A lead screw raises and lowers a furnace. It turns in two angular-contact bearings, which lie in a bore of an aluminium plate, flush with its top. Something has to keep them there when the screw is pushed upward.

Measured from the screw's axis and the plate's top:

- Bearing outer rings: 22 mm outside, 17.5 mm inside. The inner rings, 12.5 mm across, and the 12 mm screw turn and must not be touched.
- Upward thrust: 75 N at most, when the furnace is driven down on an obstacle.
- The plate has three M3 threads, 7 mm deep, on a 30 mm circle.
- The travelling nut comes down to 6 mm above the plate. Screw heads count in that room.
- 40 are needed each year.

Only 6 mm of height is free, and 75 N is little, so a flat washer-like plate is enough. It is laser cut from 3 mm DC01 steel and zinc plated; turning would add nothing. Button heads on the three M3 screws add 1.65 mm, which makes 4.65 mm in all.

The bore is 19 mm. It overlaps the outer ring by 1.5 mm all round, and stays 3.5 mm from the screw and more than 3 mm from the inner ring.

The outside is nearly round and 39 mm across. That leaves 2.8 mm of steel outside each 3.4 mm screw hole. Each screw carries 25 N at the worst, and M3×8 screws reach 5 mm into the plate's threads.

CAD program (FreeCAD, mm):

```python
"""Bearing cap."""

import math
import FreeCAD as App
import Part
from FreeCAD import Vector

CLEAR = {2: 2.4, 2.5: 2.9, 3: 3.4, 4: 4.5, 5: 5.5, 6: 6.6}  # ISO 273 medium
THIRDS = (0, 120, 240)
BEARING_D = 22
CAP_PCD = 30
CAP_T = 3


def polar(r, angle):
    return r * math.cos(math.radians(angle)), r * math.sin(math.radians(angle))


def circle(d, angles):
    return [polar(d / 2, a) for a in angles]


def level(points, z):
    return [Vector(x, y, z) for x, y in points]


def block(x, y, z, r):
    """A block over three spans, with upright corners of radius r."""
    corners = [
        (x[1] - r, y[1] - r, 0),
        (x[0] + r, y[1] - r, 90),
        (x[0] + r, y[0] + r, 180),
        (x[1] - r, y[0] + r, 270),
    ]
    arcs = [
        [Vector(cx, cy, z[0]) + Vector(*polar(r, start + turn), 0) for turn in (0, 45, 90)]
        for cx, cy, start in corners
    ]
    edges = []
    for i, points in enumerate(arcs):
        edges.append(Part.Arc(*points).toShape())
        edges.append(Part.LineSegment(points[2], arcs[(i + 1) % 4][0]).toShape())
    return Part.Face(Part.Wire(edges)).extrude(Vector(0, 0, z[1] - z[0]))


def drill(shape, places, d, deep):
    """Holes below the places."""
    return shape.cut([Part.makeCylinder(d / 2, deep, p - Vector(0, 0, deep)) for p in places])


part = block((-19.5, 19.5), (-19.5, 19.5), (0, CAP_T), 19)
part = drill(part, [Vector(0, 0, CAP_T)], BEARING_D - 3, CAP_T)
part = drill(part, level(circle(CAP_PCD, THIRDS), CAP_T), CLEAR[3], CAP_T)

result = part
Part.show(result)
```
